Several brands will sell the same white-shelled robotic mower. Each wants its own colour on the front and shoulders, without a new shell.

- The part lies on the shell's curved upper surface, which is supplied as CAD data.
- The shell has six round pockets, 7 mm across, each with a hole for a 2.9 mm screw from inside. Measured ahead of the rear axle, from the centre line and above the ground, their floors are at (376, ±24, 185), (290, ±97, 179) and (135, ±108, 198) mm.
- A clear lid starts behind the nose, 222 mm ahead of the axle and within ±68 mm; keep off it.
- Branches brush along it, and it sits in full sun.
- No paint, and no fixings in sight.

Colour without paint means a separate moulding in coloured ASA, which also stands the sun. I make it one U: a band across the nose with an arm along each shoulder, ending about 90 mm ahead of the axle. Two loose strips would have to be lined up with each other by hand.

The inner face follows the shell at 0.1 mm, and the wall is 2 mm thick except at the roots of the bosses. So it reads as part of the shell and leaves little for a branch to catch. The visible surface faces upward, so the tool can open vertically.

Six hollow bosses, 6.2 mm across, drop into the shell's 7 mm pockets. The tool is cut larger for the shrinkage of ASA, about 0.5% or 1.2 mm over the 241 mm from the first bosses to the last; the 0.4 mm a side takes up only its scatter. Screws from inside cut their own thread in 2.3 mm holes, so no screw shows outside.

On a plain skin the bosses themselves might show. Their walls are 2.1 mm thick at the root, where 60% of the skin, 1.2 mm, is the usual limit, so sink marks would be likely in the coloured face. So each boss has a groove round its root, 0.7 mm deep and 1.5 mm wide in the inner face, and its hole runs 0.7 mm into the skin. That leaves 1.3 mm of skin there, and the thickest spot at the root measures about 2.2 mm instead of 2.6 mm, much as with 1.2 mm walls on a plain skin.

The model, in build123d:

```python
"""Trim. The origin lies on the ground under the rear axle; +x runs to the tail, so places ahead of the axle have a negative x."""

import math
from functools import cache
from build123d import *

DRAFT, LEAST_DRAFT, PIN_DRAFT = 1.0, 0.6, 0.55
SMALL_PILOT = 2.3
SMALL_BOSS = 6.2
RIM_LINE = [(-444, 0, 76), (-441, 45, 76), (-435, 84, 76), (-424, 118, 76), (-398, 156, 77), (-365, 163, 78), (-310, 167, 79), (-250, 171, 79), (-192, 174, 80),
            (-100, 177, 80), (-20, 150, 100), (95, 140, 132), (130, 96, 142), (146, 58, 150), (149, 0, 150)]
BEAD_LINE = [(-441, 0, 78), (-438, 45, 78), (-432, 83, 78), (-421, 117, 78), (-396, 154, 79), (-364, 160, 80), (-310, 164, 81), (-250, 168, 81), (-192, 171, 82),
             (-100, 174, 82), (-20, 148, 103), (93, 138, 135), (128, 95, 145), (144, 57, 153), (147, 0, 153)]
BELT_LINE = [(-436, 0, 103), (-433, 44, 103), (-430, 78, 83), (-419, 115, 82), (-392, 151, 84), (-355, 147, 138), (-305, 151, 143), (-250, 154, 148), (-196, 168, 98),
             (-100, 172, 100), (-20, 146, 125), (91, 136, 150), (125, 93, 160), (141, 56, 166), (144, 0, 166)]
PILLAR_LINE = [(-432, 0, 105), (-429, 44, 105), (-427, 72, 89), (-416, 101, 89), (-400, 122, 91), (-367, 123, 150), (-302, 133, 158), (-244, 140, 163), (-192, 158, 108),
               (-100, 162, 109), (-20, 144, 135), (88, 134, 156), (120, 91, 164), (134, 54, 170), (137, 0, 170)]
SCOOP_LINE = [(-428, 0, 107), (-425, 44, 107), (-420, 68, 92), (-409, 91, 93), (-396, 108, 95), (-367, 118, 153), (-301, 129, 161), (-241, 136, 167), (-189, 153, 113),
              (-100, 157, 114), (-20, 142, 145), (85, 132, 162), (115, 89, 167), (127, 52, 173), (130, 0, 173)]
BROW_LINE = [(-425, 0, 146), (-421, 47, 146), (-410, 70, 140), (-399, 88, 138), (-386, 104, 140), (-365, 115, 157), (-300, 125, 165), (-238, 132, 171), (-189, 142, 174),
             (-100, 147, 186), (-20, 139, 183), (78, 128, 182), (108, 86, 185), (119, 50, 188), (122, 0, 188)]
SHOULDER_LINE = [(-414, 0, 187), (-409, 50, 187), (-395, 75, 177), (-386, 88, 172), (-377, 102, 166), (-359, 111, 166), (-300, 118, 175), (-238, 124, 184), (-189, 128, 192),
                 (-100, 135, 205), (-20, 131, 205), (66, 122, 200), (98, 81, 202), (108, 47, 203), (111, 0, 203)]
HOOD_LINE = [(-361, 0, 198), (-359, 34, 197), (-356, 47, 194), (-353, 56, 194), (-348, 63, 194), (-336, 68, 194), (-287, 77, 200), (-235, 85, 204), (-185, 89, 208),
             (-95, 95, 216), (-20, 95, 217), (55, 92, 214), (80, 68, 211), (88, 40, 211), (90, 0, 211)]
CROWN_LINE = [(-228, 0, 213), (-226, 38, 212), (-222, 45, 210), (-218, 47, 210), (-214, 49, 210), (-208, 51, 210), (-198, 53, 211), (-180, 56, 212), (-150, 59, 214),
              (-90, 62, 217), (-20, 64, 217), (45, 62, 216), (62, 52, 215), (68, 32, 215), (69, 0, 215)]
SHELL_LINES = [(RIM_LINE, 0.4, 14), (BEAD_LINE, 0.4, 14), (BELT_LINE, 0.8, 5), (PILLAR_LINE, 0.8, 4), (SCOOP_LINE, 0.8, 4), (BROW_LINE, 1.5, 5), (SHOULDER_LINE, 2.5, 6),
               (HOOD_LINE, 8, 4), (CROWN_LINE, 5, 4)]
SKIN_FOOT, SKIN_TOP = 56, 222
TRIM_T = 2.0
TRIM_PLAN = [(-394, 0, 150), (-392, 43, 12), (-412, 56, 1), (-440, 60, 1), (-440, 160, 1), (-110, 160, 1), (-89, 96, 2), (-133, 85, 5), (-162, 90, 20), (-352, 66, 22), (-362, 0, 200)]
TRIM_EDGE = [(-500, 183), (-409, 183), (-384, 161), (-362, 157), (-265, 174), (-194, 186), (-40, 208)]  # its lower edge from the side
TRIM_SCREWS = [(-376, 24, 185), (-290, 97, 179), (-135, 108, 198)]  # (x, y, seat)
RECESS_D, RECESS_DEPTH = 9.8, 0.7  # the recess in the inner face round each boss, which leaves a groove 1.5 wide at its root
CUT = Mode.SUBTRACT
KEEP = Mode.INTERSECT
SIDE_VIEW = Plane.XZ  # (x, z) outlines, drawn out along -y


def slope(degrees):
    return math.tan(math.radians(degrees))


def outline(corners, z=0, grow=0):
    """A closed wire through corners (x, y) or (x, y, radius), moved outward by grow."""
    spots = [Vector(c[0], c[1], z) for c in corners]
    hand = math.copysign(1, sum(a.cross(b).Z for a, b in zip(spots, spots[1:] + spots[:1])))
    ways = [(b - a).normalized() for a, b in zip(spots, spots[1:] + spots[:1])]
    outs = [Vector(w.Y, -w.X) * hand for w in ways]
    moved = [p + (outs[i - 1] + outs[i]) * (grow / (1 + outs[i - 1].dot(outs[i]))) for i, p in enumerate(spots)]
    bends = []
    for i, p in enumerate(moved):
        radius, turn = (*corners[i], 0)[2], math.atan2(ways[i - 1].cross(ways[i]).Z, ways[i - 1].dot(ways[i]))
        if not radius or abs(turn) < 1e-3:
            bends.append([p])
            continue
        radius = max(radius + grow * hand * math.copysign(1, turn), 0.3)
        reach = min(radius * math.tan(abs(turn) / 2), 0.49 * (p - moved[i - 1]).length, 0.49 * (moved[(i + 1) % len(moved)] - p).length)
        bends.append([p - ways[i - 1] * reach, p + (ways[i] - ways[i - 1]).normalized() * reach * math.tan(abs(turn) / 4), p + ways[i] * reach])
    edges = []
    for bend, following in zip(bends, bends[1:] + bends[:1]):
        edges += [Edge.make_three_point_arc(*bend)] if len(bend) == 3 else []
        edges.append(Edge.make_line(bend[-1], following[0]))
    return Wire(edges)


def stepped(corners, levels, at=Plane.XY):
    """A solid through one outline at several levels (z, grow)."""
    return Solid.make_loft([at * outline(corners, z, grow) for z, grow in levels], ruled=True)


def prism(corners, z0, z1, draft=DRAFT, grow=0, at=Plane.XY):
    """The outline stands at z0 and narrows by the draft toward z1; a negative draft widens it."""
    if not draft:
        return Solid.extrude(Face(at * outline(corners, z0, grow)), at.z_dir * (z1 - z0))
    return stepped(corners, [(z0, grow), (z1, grow - abs(z1 - z0) * slope(draft))], at)


def peg(x, y, d, z0, z1, draft=DRAFT, at=Plane.XY):
    """A round boss or core pin, d across at z0, which narrows by the draft toward z1."""
    base = Plane(at.from_local_coords((x, y, z0)), x_dir=at.x_dir, z_dir=at.z_dir * math.copysign(1, z1 - z0))
    if not draft:
        return Solid.make_cylinder(d / 2, abs(z1 - z0), base)
    return Solid.make_cone(d / 2, d / 2 - abs(z1 - z0) * slope(draft), abs(z1 - z0), base)


def tube(x, y, outside, bore, z0, z1, draft=LEAST_DRAFT):
    """A hollow boss that stands on z0, with both sizes true at its free end z1."""
    return peg(x, y, outside, z1, z0, -draft) - peg(x, y, bore, z1, z0, PIN_DRAFT)


def below(edge, radius=0, reach=260, floor=0):
    """All that lies under a line (x, z) of the side view."""
    return prism([(edge[0][0], floor), edge[0], *((x, z, radius) for x, z in edge[1:-1]), edge[-1], (edge[-1][0], floor)], -reach, reach, 0, at=SIDE_VIEW)


def eased(a, b, reach):
    """The point that lies reach from a toward b, a quarter of the way at most."""
    return a + (b - a) * min(reach / (b - a).length, 0.25)


def blended(points, reaches):
    """The poles of a chain of parabolas that follows a polygon and rounds its corners."""
    poles = [eased(p, q, reach) for a, p, b, reach in zip(points, points[1:], points[2:], reaches) for q in (a, b)]
    joints = [points[0], *((a + b) / 2 for a, b in zip(poles, poles[1:])), points[-1]]
    return [*(p for pair in zip(joints, poles) for p in pair), joints[-1]]


def spans(poles):
    return [poles[k:k + 3] for k in range(0, len(poles) - 1, 2)]


def closed(poles):
    """The wire through a chain of parabolas, closed by a straight line."""
    return Wire([*(Edge.make_bezier(*span) for span in spans(poles)), Edge.make_line(poles[-1], poles[0])])


def twin(p):
    return Vector(p.X, -p.Y, p.Z)


def sunk(lines, depth):
    """Character lines moved square to the skin by depth, mitred at the creases."""
    def moved(i, k):
        p, line = lines[i][k], lines[i]
        along = [p - (line[k - 1] if k else twin(line[1])), (line[k + 1] if k + 1 < len(line) else twin(line[-2])) - p]
        up = [lines[j + 1][k] - lines[j][k] for j in (i - 1, i) if 0 <= j < len(lines) - 1]
        normals = [u.cross(a).normalized() for a in along for u in up]
        mean = sum(normals, Vector()).normalized()
        return p - mean * (depth * len(normals) / sum(n.dot(mean) for n in normals))
    return [[moved(i, k) for k in range(len(line))] for i, line in enumerate(lines)]


def sculpted(lines, foot, top, depth):
    """The half at y >= 0 of a smooth solid through character lines, from a level foot to a flat top, depth under its outside."""
    rim = [Vector(p) for p in lines[0][0]]
    middle = (rim[0].X + rim[-1].X) / 2
    base = [Vector(p.X, p.Y, foot) + Vector(p.X - middle, 2 * p.Y).normalized() * (p.Z - foot) * slope(3) for p in rim]
    net = sunk([base, *([Vector(p) for p in line] for line, _, _ in lines), [Vector(p) for p in top]], depth)
    rise = (top[-1][2] - top[0][2]) / (top[-1][0] - top[0][0])
    net[0] = [Vector(p.X, p.Y, foot - depth) for p in net[0]]
    net[-1] = [Vector(p.X, p.Y, top[0][2] + (p.X - top[0][0]) * rise - depth) for p in net[-1]]
    rows = []
    for line, reach in zip(net, [lines[0][2], *(corner for _, _, corner in lines), lines[-1][2]]):
        row = blended([twin(line[1]), *line, twin(line[-2])], [1000, *[reach] * (len(line) - 2), 1000])
        rows.append(row[2:-2])
    columns = [blended(column, [crease for _, crease, _ in lines]) for column in zip(*rows)]
    faces = [Face.make_bezier_surface(patch) for three in spans(columns) for patch in zip(*map(spans, three))]
    floor, roof = ([column[end] for column in columns] for end in (0, -1))
    seam = [*(Edge.make_bezier(*span) for column in (columns[0], columns[-1]) for span in spans(column)), *(Edge.make_line(edge[0], edge[-1]) for edge in (floor, roof))]
    return Solid(Shell([*faces, Face(closed(floor)), Face(closed(roof)), Face(Wire(seam))]))


@cache
def skin(depth=0):
    """Half of the hood, flank, nose and tail as one solid, depth under the shell's outside."""
    return sculpted(SHELL_LINES, SKIN_FOOT, [(0.6 * x - 30, 0.5 * y, SKIN_TOP) for x, y, _ in CROWN_LINE], depth)


with BuildPart() as trim:
    add(prism([*TRIM_PLAN, *((x, -y, r) for x, y, r in TRIM_PLAN[-2:0:-1])], 150, 230, 0))
    add(below(TRIM_EDGE, 40), mode=CUT)
    add(skin(-TRIM_T - 0.1), mode=KEEP)
    add(skin(-0.1), mode=CUT)
    # against sink marks each boss stands in a recess, into which its hole runs too
    add([peg(x, y, RECESS_D, seat, seat + 20) & skin(-0.1 - RECESS_DEPTH) for x, y, seat in TRIM_SCREWS], mode=CUT)
    add([tube(x, y, SMALL_BOSS, SMALL_PILOT, seat + 20, seat) & skin(-TRIM_T / 2) for x, y, seat in TRIM_SCREWS])
    mirror(about=Plane.XZ)

result = trim.part
```
